A timing pulley sits on a keyed 14 mm shaft and must not creep off its end. Please design the piece that holds it there.

Take the pulley's front face as datum. The shaft ends 0.5 mm behind it and has an M5 thread, 12 mm deep, in its centre. The pulley is 22 mm long, and its rear face rests on a 16.6 mm shoulder of the shaft. The pulley's bore is 14 mm, and its keyway reaches 9.3 mm from the axis; the key must stay in as well. The face is flat out to a radius of 24 mm.

The belt pulls square to the shaft, so the axial force is small, but the drive reverses all day at up to 429 rpm. The piece turns in the open beside the belt, where nothing should catch. Indoor air with some oil mist. 3,000 a year.

Because the shaft stops 0.5 mm short, a flat-faced cap bears on the pulley alone, and its screw clamps the pulley against the shaft's shoulder.

The cap is turned from 11SMnPb30 bar and painted against rust. The face on the pulley and the counterbore's floor stay bare, because paint there would creep and slacken the screw. Its diameter is 28 mm; inside the 0.8 mm edge chamfer, the face still reaches 13.2 mm from the axis and closes the keyway at 9.3 mm. The length is 12 mm. A 10 mm counterbore, 6.5 mm deep, sinks the 5 mm high head of an M5 cap screw, so nothing projects beside the belt. Below the head 5.5 mm of steel remains, and an M5 x 16 screw then has 10 mm of thread in the shaft. The hole is 5.5 mm. Thread locker on the screw keeps the reversals from working it loose.

CAD program (FreeCAD, mm):

```python
"""End cap."""

import FreeCAD as App
import Part
from FreeCAD import Vector

CLEARANCE = {2: 2.4, 2.5: 2.9, 3: 3.4, 4: 4.5, 5: 5.5}
END_CAP_D, END_CAP_L, END_CAP_SEAT, END_CAP_EDGE = 28, 12, 5.5, 0.8
END_CAP_INSIDE = [(CLEARANCE[5], END_CAP_SEAT), (10, END_CAP_L)]


cap = Part.makeCylinder(END_CAP_D / 2, END_CAP_L)
rims = [e for e in cap.Edges if isinstance(e.Curve, Part.Circle)]
cap = cap.makeChamfer(END_CAP_EDGE, rims)

hole = Part.makeCylinder(END_CAP_INSIDE[0][0] / 2, END_CAP_L + 2, Vector(0, 0, -1))
counterbore = Part.makeCylinder(END_CAP_INSIDE[1][0] / 2, END_CAP_L - END_CAP_SEAT + 1, Vector(0, 0, END_CAP_SEAT))
cap = cap.cut(hole).cut(counterbore)

result = cap.removeSplitter()
Part.show(result)
```
